- Carries a small swinging latch under a steel plate in fishing pliers.
- From the plate's underside (z = 0) downwards: latch, 1 mm thick, 4.15 mm bore; curved spring washer, 8 mm outside, 4.2 mm bore, 0.25 mm thick, 0.9 mm high when free.
- The washer must work at 0.6 mm high, where it gives the 26 N that keeps the latch from flopping.
- The plate is hardened, 2.2 mm thick, with a 2.8 mm hole. Its top face is free for fastening.
- The latch must still turn after assembly, and pulls sideways with up to 8 N.
- Wet, salty surroundings; never taken apart.
- 200,000 a year.

Friction on the latch depends on one length, from the plate to the rivet's head. A 4 mm shoulder sets it at 1 + 0.6 = 1.6 mm, as long as the fastening force stays below what would squash the shoulder. The shoulder stops against the plate round the 2.8 mm hole, so the latch is never clamped.

The head is 6 mm across and 1 mm high. It overlaps the washer's bore by 0.9 mm all round, and its outer edge is rounded by 0.4 mm.

Since the joint is never undone, the tail is peened over on top of the plate. It goes in at 2.7 mm, swells to fill the hole and ends in a five-sided cone 3.6 mm across and 1.2 mm high.

Soft stainless 304 peens without cracking. It stands salt spray, but can pit where salt water is left in the gaps round the latch and washer, so the pliers should be rinsed in fresh water after use. The rivet is cold-headed in two blows; upsetting the shoulder hardens it, which helps it keep its length under the peening.

The part in FreeCAD (millimetres):

```python
"""Latch rivet. As peened, when it fills its hole; or, if tail is set to a length, as headed, with a plain tail that stands that far above the plate. z = 0 on the shoulder."""

import math

import FreeCAD as App
import Part
from FreeCAD import Vector

PLATE = 2.2
RIVET_HOLE_D = 2.8
LATCH_T = 1
FRICTION_H = 0.6
RIVET_HEAD_D, RIVET_HEAD_H, RIVET_SHOULDER_D, RIVET_TAIL_D = 6, 1, 4, 2.7
RIVET_SHOULDER_L = LATCH_T + FRICTION_H
PEEN_D, PEEN_H, PEEN_FACETS, PEEN_SLOPE = 3.6, 1.2, 5, 24
tail = None


def polygon(r, z):
    points = []
    for i in range(PEEN_FACETS):
        a = math.radians(20 + i * 360 / PEEN_FACETS)
        points.append(Vector(r * math.cos(a), r * math.sin(a), z))
    return Part.makePolygon(points + [points[0]])


head = Part.makeCylinder(
    RIVET_HEAD_D / 2, RIVET_HEAD_H, Vector(0, 0, -RIVET_SHOULDER_L - RIVET_HEAD_H)
)
bottom_edge = min(head.Edges, key=lambda e: e.CenterOfMass.z)
head = head.makeFillet(0.4, [bottom_edge])
shoulder = Part.makeCylinder(
    RIVET_SHOULDER_D / 2, RIVET_SHOULDER_L, Vector(0, 0, -RIVET_SHOULDER_L)
)
shank = Part.makeCylinder(
    (RIVET_TAIL_D if tail else RIVET_HOLE_D) / 2, PLATE + (tail or 0)
)
rivet = head.fuse(shoulder).fuse(shank)

if not tail:
    top_r = 0.3
    spread = PEEN_H / math.tan(math.radians(PEEN_SLOPE))
    base_r = top_r + spread / math.cos(math.pi / PEEN_FACETS)
    peen = Part.makeLoft(
        [polygon(base_r, PLATE), polygon(top_r, PLATE + PEEN_H)], True
    )
    peen = peen.common(Part.makeCylinder(PEEN_D / 2, 2 * PLATE))
    rivet = rivet.fuse(peen)

result = rivet.removeSplitter()
Part.show(result)
```
